Design the swinging jaw of hand crimping pliers. It turns on a 7 mm main pin (datum; x toward the handles, y up) and closes upward on fixed punches when its tail is pushed down.

- Frame plates and handle plates are both 6.2 mm apart; the jaw turns between them. Below y = 0 the frame plates reach only 9 mm forward of the pin; the handle plates stay behind it.
- Drive: a 5 mm pin at (32.5, −21.5), pushing with up to 4.55 kN.
- Punches: at x = −35.7, −27.7, −17.7; 5.6, 6 and 8.2 mm wide; 9, 9 and 10 mm thick.
- Punch crowns: front y = −0.8; rear −1.15, −1.2, −0.975.
- Heights to leave when shut: front 2.8, 3.4, 4.0 mm; rear 2.1, 2.6, 3.65 mm. The tips touch at y = 0.
- Closing stop: a link's heel arrives 6.5 mm behind the drive pin.
- Opening stop: at 15.7°, a fixed pad lies 8 mm above the pin, from 17 mm back.
- A return spring, 5.8 mm outside in 1.1 mm wire, pulls from (48, 25.5) with about 48 N.
- Overload: 10,000 N at x = −17.7, giving 14.1 kN on the main pin.
- Yearly need: 20,000.

Thick hubs, thin webs and hard troughs in one piece suggest an investment casting. I use 42CrMo4, milled in the troughs, hardened, then ground on bores and butt.

The hub and the 13.8 mm tail boss are 6.1 mm thick, leaving 0.1 mm between the plates. The web joining them is 3.8 mm with shallow pockets, and the die blocks are 9 and 10 mm thick like the punches. At overload the main bore bears with 14,100 / (7 × 6.1) = 330 MPa and the tail bore with 149 MPa. The wall above the main bore is only 4.5 mm, because the hub must pass under the opening pad, so that eye is the place to test.

The troughs clear the punches by 0.4 mm a side. Their floors step between front and rear to give both heights. The tail is cut flat 6.5 mm behind its pin as the closing stop. For the spring I thin the web to a 2 mm lug with a 2.2 mm eye, so that the hook can pass round it.

The part in FreeCAD (millimetres):

```python
"""Moving jaw. With stock: the casting, whose troughs and butt are still to be finished and which has no bores."""

from math import atan2, cos, degrees, radians, sin, tan

import FreeCAD as App
import Part
from FreeCAD import Vector


def polar(start, length, angle):
    return start[0] + length * cos(radians(angle)), start[1] + length * sin(radians(angle))


def heading(start, end):
    return degrees(atan2(end[1] - start[1], end[0] - start[0]))


PLATE_T, GAP, WEB_T = 2.5, 6.2, 3.8
LUG_T = 2
FACE, JAW_T = GAP / 2 + PLATE_T, GAP - 0.1  # from the middle plane to the plates' outer faces; thickness of hub and tail boss
MAIN_D = 7
TOGGLE_D = 5
PIVOT, TAIL, BUTT = (0, 0), (32.5, -21.5), 6.5
HEEL_R = 8
NESTS = [(-35.7, 5.6, 2.1, 2.8), (-27.7, 6, 2.6, 3.4), (-17.7, 8.2, 3.65, 4)]
CROWN_Y = -0.8
ROOF_Y = 0.9
NEST_SAG, NEST_R, NEST_PLAY, NEST_FLARE = 0.7, 1.1, 0.4, 0.1
NOSE_X, DIE_X, STEP_X, THROAT_X, DIE_H, EDGE_R = -42, -41.4, -23.4, -11.8, 7, 0.4
LAND_X = NESTS[0][0] - NESTS[0][1] / 2  # in front of it the jaws meet
DIE_BLOCKS = [(DIE_X, STEP_X, 9), (STEP_X, THROAT_X, 10)]  # from x, to x, thickness
HEEL = [(20, HEEL_R, 1.5), (-HEEL_R, HEEL_R, 6.4), (-HEEL_R, 0, 1.5)]
BOSS = [(NOSE_X, 0, 0.5), (NOSE_X, -14.8, 2.5), (-6.6, -14.8, 2.8), (-6.6, -9, 1.8), (14, -9, 3), (17.5, -2, 3), *HEEL]
WEB = [(-41, -13, 0.5), (-40, -14.2, 0.5), (-12.6, -28.2, 14), (38, -28.2, 6.5), (38, -15, 6.4), (28.5, -14, 3), (21, -6.2, 3), (13, 4, 2), (-4, -4, 2)]
POCKETS = [  # the jaw's thickness there, depth, corners
    (JAW_T, 0.3, [(-41.2, -7.9, 2), (-41.2, -13.9, 2), (-7.5, -13.9, 2), (-7.5, -7.9, 2)]),
    (WEB_T, 0.7, [(-20.5, -15.7, 0.8), (-8.8, -21.1, 7), (9.2, -19.1, 0.9), (9.2, -17.2, 0.9), (-7.6, -17.3, 5), (-10.8, -15.7, 3)]),
    (WEB_T, 0.7, [(-35.2, -15.7, 0.8), (-11.4, -27.3, 12), (16.2, -24.1, 0.9), (16.2, -22.2, 0.9), (-9.8, -22.4, 7), (-23.6, -15.7, 3)])]
TAIL_BOSS_D = 13.8
JAW_EYE, JAW_EYE_D, FRAME_STUD = (21, -10.8), 2.2, (48, 25.5)
OPENING_SPRING = (5.8, 1.1)
MOVING_JAW_HOLES = [(PIVOT, MAIN_D), (TAIL, TOGGLE_D)]


def outline(corners):
    points = [Vector(x, y, 0) for x, y, _ in corners]
    bends = []
    for i, corner in enumerate(points):
        radius = corners[i][2]
        back = (points[i - 1] - corner).normalize()
        ahead = (points[(i + 1) % len(points)] - corner).normalize()
        half = back.getAngle(ahead) / 2
        reach = radius / tan(half)
        middle = corner + (back + ahead).normalize() * (radius / sin(half) - radius)
        bends.append((radius, corner + back * reach, middle, corner + ahead * reach))
    edges = []
    for i, (radius, start, middle, end) in enumerate(bends):
        edges.append(Part.LineSegment(bends[i - 1][3], start).toShape())
        if radius:
            edges.append(Part.Arc(start, middle, end).toShape())
    return Part.Face(Part.Wire(edges))


def slab(corners, thick):
    return outline(corners).extrude(Vector(0, 0, thick)).translated(Vector(0, 0, -thick / 2))


def pad(corners, thick, edge_r=EDGE_R):
    solid = slab(corners, thick)
    return solid.makeFillet(edge_r, [edge for edge in solid.Edges if edge.BoundBox.ZLength < thick / 2])


def lands(nest):
    """For the sleeve land in front and the barrel land behind: its side, the punch's crown and the trough's floor."""
    barrel, sleeve = nest[2:]
    middle = CROWN_Y - sleeve / 2
    return [(side, middle + high / 2, middle - high / 2) for side, high in ((1, sleeve), (-1, barrel))]


def trough(x, width, floor, depth):
    left = Vector(x - width / 2 - NEST_PLAY, floor + NEST_SAG, 0)
    right = Vector(x + width / 2 + NEST_PLAY, floor + NEST_SAG, 0)
    bottom = Part.Arc(left, Vector(x, floor, 0), right).toShape()
    sides = Part.makePolygon([
        right,
        Vector(right.x + NEST_FLARE, ROOF_Y, 0),
        Vector(left.x - NEST_FLARE, ROOF_Y, 0),
        left,
    ])
    solid = Part.Face(Part.Wire([bottom, *sides.Edges])).extrude(Vector(0, 0, depth))
    low = [edge for edge in solid.Edges if edge.BoundBox.ZLength > abs(depth) / 2 and edge.BoundBox.YMax < 0]
    return solid.makeFillet(NEST_R, low)


def slot(start, end, width, depth):
    angle = heading(start, end)

    def rim(centre, turn):
        return Vector(*polar(centre, width / 2, angle + turn), 0)

    wire = Part.Wire([
        Part.LineSegment(rim(start, -90), rim(end, -90)).toShape(),
        Part.Arc(rim(end, -90), rim(end, 0), rim(end, 90)).toShape(),
        Part.LineSegment(rim(end, 90), rim(start, 90)).toShape(),
        Part.Arc(rim(start, 90), rim(start, 180), rim(start, -90)).toShape(),
    ])
    return Part.Face(wire).extrude(Vector(0, 0, depth))


stock = 0

jaw = pad(BOSS, JAW_T).fuse(pad(WEB, WEB_T))
jaw = jaw.fuse(Part.makeCylinder(TAIL_BOSS_D / 2, JAW_T, Vector(*TAIL, -JAW_T / 2)))
if not stock:
    jaw = jaw.cut(
        Part.makeBox(TAIL_BOSS_D, 2 * TAIL_BOSS_D, 2 * JAW_T, Vector(TAIL[0] + BUTT, TAIL[1] - TAIL_BOSS_D, -JAW_T))
    )
for x0, x1, thick in DIE_BLOCKS:
    jaw = jaw.fuse(Part.makeBox(x1 - x0, DIE_H, thick, Vector(x0, -DIE_H, -thick / 2)))
jaw = jaw.removeSplitter()
for nest in NESTS:
    for side, _, floor in lands(nest):
        jaw = jaw.cut(trough(nest[0], nest[1] - 2 * stock, floor + stock, side * FACE))
# lead-in from the tip's land to the first trough
jaw = jaw.cut(slab([(LAND_X - 2.5, 0, 0), (LAND_X - 0.5, 0, 1.2), (LAND_X - 0.1, -2, 0), (LAND_X, 1, 0)], 2 * FACE))
for thick, depth, corners in POCKETS:
    pocket = pad(corners, 2 * depth, depth / 2)
    for z in (thick / 2, -thick / 2):
        jaw = jaw.cut(pocket.translated(Vector(0, 0, z)))
for side in (1, -1):  # thin lug for the spring's loop
    angle = heading(JAW_EYE, FRAME_STUD)
    room = slot(JAW_EYE, polar(JAW_EYE, 2 * 3, angle), OPENING_SPRING[0], side * WEB_T)
    jaw = jaw.cut(room.translated(Vector(0, 0, side * LUG_T / 2)))
for at, d in [(JAW_EYE, JAW_EYE_D)] + ([] if stock else MOVING_JAW_HOLES):
    jaw = jaw.cut(Part.makeCylinder(d / 2, 2 * FACE, Vector(*at, -FACE)))

result = jaw.removeSplitter()
Part.show(result)
```
